Grinding oil returns at one end of a tank and is pumped out at the other. Two partitions between them must calm it, so that grit can settle.

- Trough: steel, 799.7 mm wide inside, 494 mm deep inside, with a 3 mm radius where sides meet floor.
- Oil stands about 250 mm deep, and up to 20 l/min flows through. The level may drop by at most 80 mm at each partition.
- Along the tank, the space at the return is 270 mm long, the one between the partitions 147 mm and the one at the pump 222 mm. The pump's inlet is 119 mm above the floor.
- If grit blocks the passage, oil must still reach the pump without spilling from the tank.
- The whole tank must empty through one plug near the floor.
- The parts stay in for good.
- 80 a year, two to a tank.

A flat plate across the trough is enough. It is laser-cut from 2.66 mm mild steel, welded in and painted with the tank.

The two lower corners are cut off by 22 mm. These openings clear the trough's bend radius, let the tank empty to its plug and pass the oil in use. Together they give about 495 mm². At 20 l/min the oil passes at 0.67 m/s, which costs about 65 mm of level, within the 80 mm allowed. The flow does run along the floor, so settled grit near the corners can be carried on; regular cleaning must deal with that.

The top edge stands 280 mm above the tank's underside, about 27 mm over the normal oil level. If the corners clog, the oil can rise to this edge and still be some 215 mm below the rim, so none spills.

A higher edge could let the pump run dry. If the plate nearer the pump clogs, the 417 mm of tank behind it must fill to the top edge before any oil runs over. With the edge at 340 mm, that would leave only about 85 mm at the pump, below its inlet at 119 mm. At 280 mm it leaves about 200 mm. The price is that at full flow some oil runs over the first plate even with clean corners.

The model, in build123d:

```python
"""Tank baffle."""

from build123d import *

TANK_X = (-1290, -485)
TANK_T = 2.66
ADD = Mode.ADD
FORE = (1, 0, 0)
RIGHT = (0, 1, 0)
UP = (0, 0, 1)


def across(axis, station):
    """The sketch plane square to an axis; its coordinates are (y, z), (x, z) or (x, y)."""
    return {"X": Plane.YZ.offset(station), "Y": Plane.XZ.offset(-station), "Z": Plane.XY.offset(station)}[axis]


def outline(plane, corners):
    """A polygon of (u, v) or (u, v, radius) corners."""
    with BuildSketch(plane) as sketch:
        Polygon(*[c[:2] for c in corners], align=None)
        for u, v, *radius in corners:
            if radius and radius[0]:
                fillet(sketch.vertices().sort_by_distance((u, v, 0))[0], radius[0])
    return sketch.sketch


def both_sides(half):
    """An outline that is symmetric about u = 0."""
    return half + [(-u, *rest) for u, *rest in reversed(half)]


def push(sketch, axis, span, mode=ADD):
    extrude(sketch, amount=span[1] - span[0], dir={"X": FORE, "Y": RIGHT, "Z": UP}[axis], mode=mode)


def prism(axis, span, corners, mode=ADD):
    push(outline(across(axis, span[0]), corners), axis, span, mode)


TANK_HALF = (TANK_X[1] - TANK_X[0]) / 2

with BuildPart() as baffle:
    prism("Z", (0, TANK_T), both_sides([(TANK_HALF - 25, TANK_T), (TANK_HALF - TANK_T, 25), (TANK_HALF - TANK_T, 280)]))

result = baffle.part
```
